Under a small underwater vehicle sits a skid, whose floor carries sonar, ballast and payload between two side plates. Datum: the floor's centre, x to port, y aft, in mm.
- Side plates: inner faces 319 apart; each has M5 screws at y ±18, ±88 and ±116.
- Sonar: 90 × 90 base centred on y -92, M4 screws at x ±15, y -114 and -70, 0.75 kg.
- Ballast: 62 × 28 weights of 200 g, each on one M5 screw. Two stay near the middle; two more go into opposite corners for sea water.
- Payload: 12 N in water.
- Two vertical thrusters blow down through the floor, 76 across, at x ±109.5, y 0.
- Fresh and salt water; 500 a year.

The thrusters want a hole where the floor wants material. I cut four windows of 92 × 98 mm, which leave a 16 mm rail along each side, a 103 mm spine for sonar and weights, and a 16 mm bar across each jet. The bar ties rail and spine together at mid-length, but covers about 27% of the propeller's disc.

HDPE sheet of 12.7 mm floats and is routed without a tool. Its thickness leaves 3.6 mm above and below the 5.5 mm holes drilled in from the edges. The side screws don't hold in plastic threads: each runs into a steel cross dowel, in an 8 mm hole whose centre lies 8 mm from the edge. The ballast's M5 threads are tapped straight into the sheet, as they carry only 2 N each. A fifth window opens the spine behind the weights.

The part in FreeCAD (millimetres):

```python
"""Skid floor."""

import FreeCAD as App
import Part
from FreeCAD import Vector

WIDTH = 338
PLATE, PANEL = 9.5, 12.7  # 3/8 and 1/2 inch HDPE
INNER_X = WIDTH / 2 - PLATE
FLOOR_SCREW_Y = (-116, -88, -18, 18, 88, 116)
CLEAR = {2: 2.4, 2.5: 2.9, 3: 3.4, 4: 4.5, 5: 5.5, 6: 6.4, 10: 10.2, 12: 12.2}
DOWEL_D, DOWEL_X, DOWEL_HOLE = 8, INNER_X - 8, 12.5  # M5 cross dowels in the skid floor's rails
FLOOR_LENGTH = 256
FLOOR_WINDOWS = [(97.5, 57, 92, 98), (0, 70, 70, 72)]  # x, y, width, length; each vertical jet passes on both sides of a 16 mm bar
SONAR_Y = -92
SONAR_HOLES = (30, 44)
BALLAST_SPOTS = [(0, -31), (0, -1)]  # on the floor's spine, between the jets
SPARE_BALLAST_SPOTS = [(104, 117), (104, -117)]  # each side; two opposite corners take the weights that sea water needs


def grid(du, dv, centre=(0, 0)):
    return [(centre[0] + a * du / 2, centre[1] + b * dv / 2) for a in (-1, 1) for b in (-1, 1)]


def both_sides(half):
    return half + [(-p[0], *p[1:]) for p in reversed(half)]


def drilled(shape, points, way, d, depth):
    return shape.cut([Part.makeCylinder(d / 2, depth, Vector(*p), Vector(*way)) for p in points])


def through(shape, spots, d):
    return drilled(shape, [(u, v, -100) for u, v in spots], UP, d, 200)


def window(x, y, width, length, radius):
    box = Part.makeBox(width, length, 200, Vector(x - width / 2, y - length / 2, -100))
    return box.makeFillet(radius, [e for e in box.Edges if e.BoundBox.ZLength > 1])


UP = (0, 0, 1)
SIDES = (1, -1)
BALLAST_HOLES = BALLAST_SPOTS + both_sides(SPARE_BALLAST_SPOTS)
DOWEL_SPOTS = [(s * DOWEL_X, y) for s in SIDES for y in FLOOR_SCREW_Y]

(x, y, width, length), middle = FLOOR_WINDOWS
floor = Part.makeBox(2 * INNER_X, FLOOR_LENGTH, PANEL, Vector(-INNER_X, -FLOOR_LENGTH / 2, -PANEL / 2))
floor = floor.cut([window(u, v, width, length, 5) for u, v in grid(2 * x, 2 * y)] + [window(*middle, 5)])
floor = through(floor, grid(*SONAR_HOLES, (0, SONAR_Y)), CLEAR[4])
floor = through(floor, BALLAST_HOLES, 5)  # M5
floor = through(floor, DOWEL_SPOTS, DOWEL_D)
for side in SIDES:
    floor = drilled(floor, [(side * INNER_X, y, 0) for y in FLOOR_SCREW_Y], (-side, 0, 0), CLEAR[5], DOWEL_HOLE)

result = floor
Part.show(result)
```
